The front bumper of a household robot is hard plastic with a dark sensor window in its face. Design the piece that meets furniture first, so that neither is marked.

Datum: the robot's upright axis, at the height of the bumper's lower edge; y is forward.

- The bumper's face has a radius of 165 mm at z 0 and leans inward by 0.6° going up. It ends at y -3 on both sides.
- The window is flush with the face. It starts at z 13.5 and ends at y 24 on both sides.
- Free room on the face: z 0 to 13.5, and 5 mm outward.

The robot weighs 3.25 kg, arrives at 0.28 m/s and can then push with 30 N. It often slides along a wall. Yearly need: 100,000.

What touches first must be soft and stand further out than the window. A band of EPDM rubber does both. It is 8.5 mm high, from z 3.5 to 12, and stands 1.1 mm proud of the face.

It runs round the front to y -2 on both sides, 26 mm past the window's ends, so upright furniture meets rubber wherever there is a pane above it. The robot often slides along a wall, and a wall exactly alongside touches it at y 0. If the band ended at y 21, 3 mm past the window, the bare bumper at y 0 would reach 0.3 mm further out than the band's ends, and hard plastic would rub the wall. So the band runs on, and stands 1.1 mm proud at y 0 too; the robot grows from 330 to 332 mm in width. It stops 1 mm short of the bumper's ends, so that no unglued rubber hangs over them. Whether the rubber itself leaves marks on a pale wall is untested.

The band is moulded to the bumper's radius and lean, so it lies on the face without being stretched. It is glued over about 522 × 8.5 = 4,440 mm². A 30 N drag along a wall doesn't spread over all of that, as the rubber is soft. If some 5 mm of the band's length ahead of y 0 and the 2 mm behind it bear it, it shears the glue by 30 / (7 × 8.5) = 0.50 MPa, which a cyanoacrylate over a primer for EPDM can hold. The upper outer edge has a 0.5 mm bevel, and the ends are formed in the mould, so nothing is cut to length and only the flash needs trimming.

The model, in CadQuery:

```python
"""Bumper pad. Here z counts from the floor, 20.5 mm below the brief's datum."""

from math import radians, tan
import cadquery as cq

DRAFT = 0.6
LEAN = tan(radians(DRAFT))
BUMPER_R = 165
BUMPER_Z = 20.5
PAD_Z = (24, 32.5)
PAD_END = -2  # past y 0, where a wall alongside touches, and just short of the bumper's ends


def bumper_r(z, inset=0):
    return BUMPER_R - LEAN * (z - BUMPER_Z) - inset


def behind(y, start, end):
    return (
        cq.Workplane("XY", origin=(0, (y - 400) / 2, start))
        .rect(800, y + 400)
        .extrude(end - start, taper=DRAFT)
    )


def make_bumper_pad():
    low, high = PAD_Z
    return (
        cq.Workplane("XZ")
        .polyline([
            (bumper_r(low), low),
            (bumper_r(low, -1.1), low),
            (bumper_r(high, -1.1), high - 0.5),
            (bumper_r(high, -0.6), high),
            (bumper_r(high), high),
        ])
        .close()
        .revolve(190, (0, 0, 0), (0, 1, 0))
        .rotate((0, 0, 0), (0, 0, 1), -5)
        .cut(behind(PAD_END, low, high))
    )


result = make_bumper_pad()
```
